Behind a robot's tilted screen sit a steel bracket, a ceiling camera and the emergency stop. Design the cover that encloses them and holds the stop button. Datum: midpoint between two M3 threads in upright bracket ears, ±57 mm to the sides; distances are level or upright.

The button needs a 16 mm panel hole, 60 mm behind and level with the datum, facing rearward and 15° downward; it reaches 30 mm inward. The camera looks straight up, 55 mm behind; its base is 106 mm up and its 18 mm lens rises 26.5 mm above that. In front, the cover meets the head's flat back, which is 182 mm wide, leans 15° with its top to the rear and, at the datum's height, lies 14.2 mm ahead of the ears' rear faces. Below, a roof passes 31 mm under the datum and falls 8.5° to the rear. Someone may slap the button with 100 N. Wiped daily; 3,000 a year.

A slap on the button pushes the cover forward, against the ears and the head's back. The fasteners only have to keep it from coming off, so two M3 screws are enough. They sit at the bottom of deep wells that open to the rear, where a screwdriver reaches them once the cover is on.

I mould it in PC-ABS with a 2.5 mm wall and draw it level, in the direction of the wells. The button's and the camera's holes do not lie in that direction, so they are drilled afterwards, which saves slides.

The plan tapers in facets from 170 mm at the head to a flat 68 mm wide at the rear, where the button sits in a 16.5 mm hole. Above it a brow reaches further back and makes room for the camera, which looks out through a 20 mm hole. The top is almost level in use. The lower edge follows the roof beneath with a 0.4 mm gap.

The part in FreeCAD (millimetres):

```python
"""Rear housing, in the tilted head's frame: x runs rearward and 15 degrees down, z up along the head's back.
The brief's datum lies at (79.7, 0, -24.4), on the ears' rear faces; EARS stands there, with x level and z upright."""

import math
import FreeCAD as App
import Part
from FreeCAD import Vector

SIDES = (-1, 1)  # left, right
WALL = 2.5
SEAM = 0.4
LEAN = 8.5
MAST_X = -43
ARCH_Z = 1170
MAST = App.Placement(Vector(MAST_X, 0, 0), App.Rotation(Vector(0, 1, 0), LEAN))
HEAD_TILT = 15
BACK_D = 66
HEAD = App.Placement(Vector(46, 0, 1234), App.Rotation(Vector(0, 1, 0), HEAD_TILT))
NECK = ((BACK_D, 85), (112, 79), (137, 34))  # corners of the rear housing's plan, under the brow
BROW = ((BACK_D, 88), (117, 83), (144, 35))
NECK_TOP, NECK_SLOPE, CREASE_Z, CREASE_SLOPE = 114, 13, 22, 31
HEAD_STOP_Z, NECK_SCREW_Y = -8, 57
CEILING_X, SHELF_Z = 172, 1296  # the ceiling camera's axis and the height of its base, from the robot's origin on the floor
BRACKET_X = 70
EAR_Z = -6
THICK_T = 4.76
CLEAR = {3: 3.4, 4: 4.5, 5: 5.5, 6: 6.6, 8: 8.4}
UP = Vector(0, 0, 1)
REAR = Vector(1, 0, 0)


def tan(degrees):
    return math.tan(math.radians(degrees))


def outline(corners):
    """A flat face within corners (x, y) or (x, y, radius)."""
    points, turns, edges = [Vector(c[0], c[1], 0) for c in corners], [], []
    for k, (corner, p) in enumerate(zip(corners, points)):
        if len(corner) < 3 or corner[2] <= 0:
            turns.append((p, p))
            continue
        back = (points[k - 1] - p).normalize()
        on = (points[(k + 1) % len(points)] - p).normalize()
        half = back.getAngle(on) / 2
        reach = corner[2] / math.tan(half)
        middle = (back + on).normalize() * (corner[2] * (1 / math.sin(half) - 1))
        turns.append((p + back * reach, p + middle, p + on * reach))
    for turn, following in zip(turns, turns[1:] + turns[:1]):
        if len(turn) == 3:
            edges.append(Part.Arc(*turn).toShape())
        if (following[0] - turn[-1]).Length > 1e-6:
            edges.append(Part.LineSegment(turn[-1], following[0]).toShape())
    return Part.Face(Part.Wire(edges))


def prism(corners, start, end):
    return outline(corners).translated(Vector(0, 0, start)).extrude(Vector(0, 0, end - start))


def block(x, y, z):
    return Part.makeBox(x[1] - x[0], y[1] - y[0], z[1] - z[0], Vector(x[0], y[0], z[0]))


def peg(at, along, length, d, end_d=None):
    """A cylinder, or a cone that ends at end_d."""
    if end_d:
        return Part.makeCone(d / 2, end_d / 2, length, at, along)
    return Part.makeCylinder(d / 2, length, at, along)


def placed(placement, shape):
    return shape.transformed(placement.toMatrix())


# the head bracket's upright ears, in the head's frame
EARS = (App.Placement(Vector(BRACKET_X + THICK_T, 0, EAR_Z), App.Rotation(Vector(0, 1, 0), -HEAD_TILT))
        * App.Placement(Vector(0, 0, -19), App.Rotation()))


def shifted(line, by):
    """An open line of corners, moved to its right; its radii follow."""
    points, out = [Vector(c[0], c[1], 0) for c in line], []
    for k, (corner, p) in enumerate(zip(line, points)):
        a = (p - points[k - 1] if k else points[1] - p).normalize()
        b = (points[k + 1] - p if k + 1 < len(line) else p - points[k - 1]).normalize()
        q = p + Vector(a.y + b.y, -a.x - b.x, 0) * (by / (1 + a.dot(b)))
        out.append((q.x, q.y, *(r + by * math.copysign(1, a.cross(b).z) for r in corner[2:])))
    return out


def neck_body(depth=0):
    """The faceted rear housing of the head, with its overhanging brow."""
    def around(half):
        line = [(half[0][0] - depth, half[0][1]), (*half[1], 14), (*half[2], 14)]
        return shifted([*((p[0], -p[1], *p[2:]) for p in line), *line[::-1]], -depth)

    def above(z, slope):
        corners = [(BACK_D - 20, z - 20 * tan(slope)), (BACK_D + 100, z + 100 * tan(slope)), (BACK_D + 100, 250), (BACK_D - 20, 250)]
        wire = Part.makePolygon([Vector(x, 120, h) for x, h in corners + corners[:1]])
        return Part.Face(wire).extrude(Vector(0, -240, 0))

    body = prism(around(BROW), 0, 160)
    body = body.common(above(CREASE_Z + depth, CREASE_SLOPE))
    body = body.fuse(prism(around(NECK), -80, 100)).removeSplitter()
    body = body.cut(above(NECK_TOP - depth, NECK_SLOPE)).removeSplitter()
    top = max(body.Faces, key=lambda f: f.CenterOfMass.z)
    body = body.makeFillet(6 - depth, [e for e in top.Edges if e.CenterOfMass.x > BACK_D + 1])
    arch = block((-150, 150), (-150, 150), (ARCH_Z - 100, ARCH_Z + SEAM - depth))
    return body.cut(placed(HEAD.inverse() * MAST, arch))


def neck_wells(depth):
    return [placed(EARS, peg(Vector(WALL - depth, s * NECK_SCREW_Y, 0), REAR, 70, 6.6 + 1.6 * depth, 8.2 + 1.6 * depth)) for s in SIDES]


drilled = True

room = neck_body(WALL).cut(neck_wells(WALL))

housing = neck_body().cut(room)
housing = housing.cut(neck_wells(0))
housing = housing.cut([placed(EARS, peg(Vector(-1, s * NECK_SCREW_Y, 0), REAR, 5, CLEAR[3])) for s in SIDES])
if drilled:
    housing = housing.cut([
        peg(Vector(NECK[2][0] - 5, 0, HEAD_STOP_Z), REAR, 8, 16.5),
        placed(HEAD.inverse(), peg(Vector(CEILING_X, 0, SHELF_Z), UP, 40, 20)),
    ])

result = housing.removeSplitter()
Part.show(result)
```
